- The gripping skin of a mecanum wheel's roller. Nine rollers must together outline an 80 mm circle.
- Datum: the roller's axis and middle. That axis is at 45° to the wheel's, 32 mm from it. The skin runs to 16 mm each side of the middle.
- It covers a polypropylene tube, barrelled to suit. The tube has a 9 mm bore at its ends and needs at least 0.7 mm of wall there. The skin must not creep or peel off it.
- Load: 4 N on one roller at a time, rolling and pushing in both directions.
- Indoor floors that must not be marked or scratched.
- 72,000 a year.

Grip without glue, on polypropylene, points to a styrenic TPE of 60 Shore A: it bonds to PP when it is injected onto it. The tube is the insert, and it also keeps the tread from shrinking.

The wheel's circle gives the outer shape. In the middle the radius is 40 − 32 = 8 mm. At the ends the 45° axis has moved away from the wheel's centre, and about 6.2 mm is left. One arc from 16 mm diameter to 12.3 mm follows this closely.

The ends also set the thickness. Bore and wall need a radius of 5.2 mm there, which leaves 0.95 mm under the outline. I take 0.9 mm, the same offset all along.

The tool parts round the middle, which also rolls on the floor. A groove 0.3 mm wide and 0.1 mm deep sinks any flash below the surface. The end edges are rounded by 0.4 mm.

The part in build123d (millimetres):

```python
"""Roller tread."""

import math
from build123d import *

ROLLER_D = 16
ROLLER_END_D = 12.3
TREAD_END = 16
TREAD_T = 0.9  # moulded onto the core
SEAM_W, SEAM_DEPTH = 0.3, 0.1  # the parting line round the tread's middle


def barrel(under, along):
    """(radius, z) on the roller's arc, so far under its tread."""
    sag = (ROLLER_D - ROLLER_END_D) / 2
    arc = (TREAD_END**2 + sag**2) / (2 * sag)
    return ROLLER_D / 2 - under - arc + math.sqrt(arc**2 - along**2), along


with BuildPart() as tread:
    with BuildSketch(Plane.XZ) as section:
        with BuildLine():
            ThreePointArc(*[barrel(TREAD_T, z) for z in (-TREAD_END, 0, TREAD_END)])
            for s in (-1, 1):
                ThreePointArc(*[barrel(0, s * z) for z in (SEAM_W / 2, TREAD_END / 2, TREAD_END)])
                Line(barrel(0, s * TREAD_END), barrel(TREAD_T, s * TREAD_END))
                Line(barrel(0, s * SEAM_W / 2), barrel(SEAM_DEPTH, 0))
        make_face()
        fillet([v for v in section.vertices() if abs(v.X - ROLLER_END_D / 2) < 0.01], 0.4)
    revolve(axis=Axis.Z)

result = tread.part
```
